- Sloping operator's face and roof of a control cabinet; 120 a year.
- Datum: x from the cabinet's left outer face, y from its front, z from the floor.
- The slope starts at y 205, z 840 and leans back 15 degrees to the roof at z 1,185. The rear sheet begins at y 748.5.
- Side sheets' inner faces: x 1.5 and 898.5.
- Two screen frames, 322 high, centred 177 up the slope: 436 wide at x 260, 340 wide at x 690. Each has six M4 screws, 10 from its edges, at top, middle and bottom.
- A monitor of 376 x 298 passes through behind the first frame.
- A mouse lead needs a 14 mm hole at x 500, 13 up the slope.
- Four M8 bolts at x 80 and 830, y 393 and 427, clamp a 31 kg housing through the roof onto a steel bar.

Slope and roof come from one 1.5 mm DC01 sheet, laser cut flat and folded once. That avoids a welded seam at the brow, where the operator would see it.

The openings are 402 x 302 and 306 x 302. The monitor goes through the first with 13 mm at each side and 2 above and below. Each frame laps its opening by 17 at the sides and 10 at top and bottom, and 76 mm of sheet remains between the two.

Twelve 5.4 holes take pressed-in M4 nuts, because 1.5 mm is too thin for a useful thread. They stand beside the openings, and the highest are some 26 mm below the bend, out of the brake tool's way. Their centres are 7 from the openings' sides, which is about what makers of M4 clinch nuts ask for; any closer, the edge bulges and the nut holds less. That sets the openings' widths: a lap of 16 would give the monitor 1 more at each side, but leave the nuts only 6.

The roof holes are 12 for M8, to absorb the scatter of a welded frame. The sheet there is only clamped between housing and bar, so it doesn't have to carry the housing by bending.

CAD program (FreeCAD, mm):

```python
"""Console skin. The slope and the roof."""

import math
import FreeCAD as App
import Part
from FreeCAD import Vector

UP = Vector(0, 0, 1)
RIGHT = Vector(1, 0, 0)
DEPTH = 750
SKIN = 1.5
CLINCH_HOLE = 5.4  # for an M4 self-clinching nut
FRAME_HOLE = 12  # for an M8 bolt, with room for a welded frame's scatter
CABINET_W, SHOULDER, CONSOLE_TOP, CONSOLE_Y, CONSOLE_LEAN = 900, 840, 1185, 205, 15
CONSOLE_BROW = CONSOLE_Y + (CONSOLE_TOP - SHOULDER) * math.tan(math.radians(CONSOLE_LEAN))
BEZEL_H, BEZEL_S, BEZEL_SCREW, BEZEL_LAP = 322, 177, 10, 17  # S runs up the console's slope; the lap keeps the nuts' centres 7 from the openings
MONITOR_X, MONITOR_BEZEL_W, CONTROL_X, CONTROL_BEZEL_W = 260, 436, 690, 340
MOUSE_HOLE = (500, 13, 14)
BEAM_Y = 410
BASE_BOLTS = [(x, y) for x in (80, 830) for y in (-17, 17)]


def span(size, middle=0):
    return middle - size / 2, middle + size / 2


def drill(points, way, d, depth):
    """Cutters for holes into the face that looks along way."""
    return [Part.makeCylinder(d / 2, 3 * depth, p - way * (2 * depth), way) for p in points]


def folded(path, t=SKIN):
    """The section of a sheet whose outside runs along the path, which turns left at its one bend."""
    start, bend, end = path
    m = RIGHT.cross(bend - start).normalize()
    n = RIGHT.cross(end - bend).normalize()
    middle = (m + n).normalize()
    centre = bend + (m + n) * (2 * t / (1 + m.dot(n)))
    outer = [centre - v * (2 * t) for v in (m, middle, n)]
    inner = [centre - v * t for v in (n, middle, m)]
    curves = [
        Part.LineSegment(start, outer[0]),
        Part.Arc(*outer),
        Part.LineSegment(outer[2], end),
        Part.LineSegment(end, end + n * t),
        Part.LineSegment(end + n * t, inner[0]),
        Part.Arc(*inner),
        Part.LineSegment(inner[2], start + m * t),
        Part.LineSegment(start + m * t, start),
    ]
    return Part.Face(Part.Wire([c.toShape() for c in curves]))


def along_x(face, x):
    """Extrudes a face in y and z between two values of x."""
    return face.translated(RIGHT * x[0]).extrude(RIGHT * (x[1] - x[0]))


CONSOLE = App.Placement(Vector(0, CONSOLE_Y, SHOULDER), App.Rotation(RIGHT, 90 - CONSOLE_LEAN))  # y up the slope, z out of it
BEZELS = ((MONITOR_X, MONITOR_BEZEL_W), (CONTROL_X, CONTROL_BEZEL_W))


def bezel_screws(width):
    return [(x, k * (BEZEL_H / 2 - BEZEL_SCREW)) for x in span(width - 2 * BEZEL_SCREW) for k in (-1, 0, 1)]


def bezel_opening(x, width):
    """The cutter for the opening behind a bezel."""
    w, h = width - 2 * BEZEL_LAP, BEZEL_H - 2 * BEZEL_SCREW
    box = Part.makeBox(w, h, 3 * SKIN, Vector(x - w / 2, BEZEL_S - h / 2, -2 * SKIN))
    corners = [e for e in box.Edges if e.BoundBox.ZLength > SKIN]
    return box.makeFillet(2, corners).transformed(CONSOLE.toMatrix())


toe = CONSOLE.multVec(Vector(0, 0.4, 0))
skin = along_x(
    folded([Vector(0, DEPTH - SKIN, CONSOLE_TOP), Vector(0, CONSOLE_BROW, CONSOLE_TOP), toe]),
    (SKIN, CABINET_W - SKIN),
)

out = CONSOLE.Rotation.multVec(UP)
cutters = []
for x, w in BEZELS:
    cutters.append(bezel_opening(x, w))
    screws = [CONSOLE.multVec(Vector(x + sx, BEZEL_S + sy, 0)) for sx, sy in bezel_screws(w)]
    cutters += drill(screws, out, CLINCH_HOLE, SKIN)
cutters += drill([CONSOLE.multVec(Vector(MOUSE_HOLE[0], MOUSE_HOLE[1], 0))], out, MOUSE_HOLE[2], SKIN)
cutters += drill([Vector(x, BEAM_Y + y, CONSOLE_TOP) for x, y in BASE_BOLTS], UP, FRAME_HOLE, SKIN)

result = skin.cut(cutters)
Part.show(result)
```
